A sealed, welded steel hull for an outdoor tracked robot needs a top rim that carries a gasketed lid with 100 kg on it (981 N, doubled in jolts) and lets the contents in from above; 100 are needed a year. Measured forward from the hull's rear inner corner and sideways from mid-width, the front inner corner is at 673 mm, the side walls' inner faces are at ±182.5, and two cross walls 2.5 mm thick that can support the rim have their rear faces at 199.5 and 502. Six M6 lid screws come from above at 16.5, 330.5 and 644.5, ±165, without opening a leak; a battery 300 mm wide must drop in between 507.5 and 603.5, an electronics shelf of 233 x 300 mm between the cross walls, and the lid's foam needs a flat land 10 mm wide round the openings.

The rim is one flat piece, so I laser-cut it from 2.5 mm S235, which welds to the hull and is powder-coated with it. Three openings 308 mm wide leave 4 mm beside the battery and the shelf. They are 164, 268 and 144 mm long; the middle one passes the 233 mm shelf.

The two 24 mm bars between them lie over the cross walls, so the lid's load goes down into those walls. The front bar ends flush with its wall's front face, which keeps the battery's way clear.

The square-cut ends meet the hull's inner corners and leave V-grooves, which are welded full and ground flush. A thread in 2.5 mm sheet would give M6 only two and a half turns, so the six holes are 8.7 mm and take blind self-clinching nuts, which also keep water out.

The part in FreeCAD (millimetres):

```python
"""Deck frame. Its ends meet the hull's inner corners; the two V-grooves are welded full and ground flush.

x points forward, and x = 0 lies 314.5 mm ahead of the hull's rear inner corner; y = 0 is mid-width, and the underside is at z = 0.
"""

import math
import FreeCAD as App
import Part
from FreeCAD import Vector

CLINCH = {3: (4.2, 6.3, 1.5), 4: (5.4, 7.9, 2), 6: (8.7, 11, 4)}  # self-clinching nuts: hole, body, height


def polar(spot, length, angle):
    return (spot[0] + length * math.cos(math.radians(angle)), spot[1] + length * math.sin(math.radians(angle)))


def heading(a, b):
    return math.degrees(math.atan2(b[1] - a[1], b[0] - a[0]))


HULL_W = 370
SHEET_T = 2.5
HULL_TOP = 317
CLEARANCE = 75
HULL_IN = HULL_W / 2 - SHEET_T
HULL_LINE = [(-316, HULL_TOP), (-462, 210), (-462, CLEARANCE), (298, CLEARANCE), (426, 269), (360, HULL_TOP)]
COVER_SCREW = 6
DECK_HOLES = [(16 + 314 * k, y) for k in (-1, 0, 1) for y in (-165, 165)]
OPENINGS, OPENING_W = [(-290, -126), (-102, 166), (190, 334)], 308


def turns(line):
    """The angle at each corner of a line; positive to the left."""
    return [(heading(b, c) - heading(a, b) + 180) % 360 - 180 for a, b, c in zip(line, line[1:], line[2:])]


def beside(line, gap):
    """The line moved to its right by gap."""
    ways = [heading(a, b) for a, b in zip(line, line[1:])]
    corners = [polar(p, gap / math.cos(math.radians(t / 2)), w + t / 2 - 90) for p, w, t in zip(line[1:], ways, turns(line))]
    return [polar(line[0], gap, ways[0] - 90), *corners, polar(line[-1], gap, ways[-1] - 90)]


def span(ends, width, radius):
    """A rounded rectangle between two values of x, as thick as the sheet."""
    block = Part.makeBox(ends[1] - ends[0], width, SHEET_T, Vector(ends[0], -width / 2, 0))
    upright = [e for e in block.Edges if e.BoundBox.ZLength > SHEET_T / 2]
    return block.makeFillet(radius, upright)


def circles(spots, d):
    return [Part.makeCylinder(d / 2, SHEET_T, Vector(x, y, 0)) for x, y in spots]


RIM_X = [beside(HULL_LINE, -SHEET_T)[end][0] for end in (0, -1)]

part = Part.makeBox(RIM_X[1] - RIM_X[0], 2 * HULL_IN, SHEET_T, Vector(RIM_X[0], -HULL_IN, 0))
part = part.cut([span(ends, OPENING_W, 3) for ends in OPENINGS])
part = part.cut(circles(DECK_HOLES, CLINCH[COVER_SCREW][0]))

result = part
Part.show(result)
```
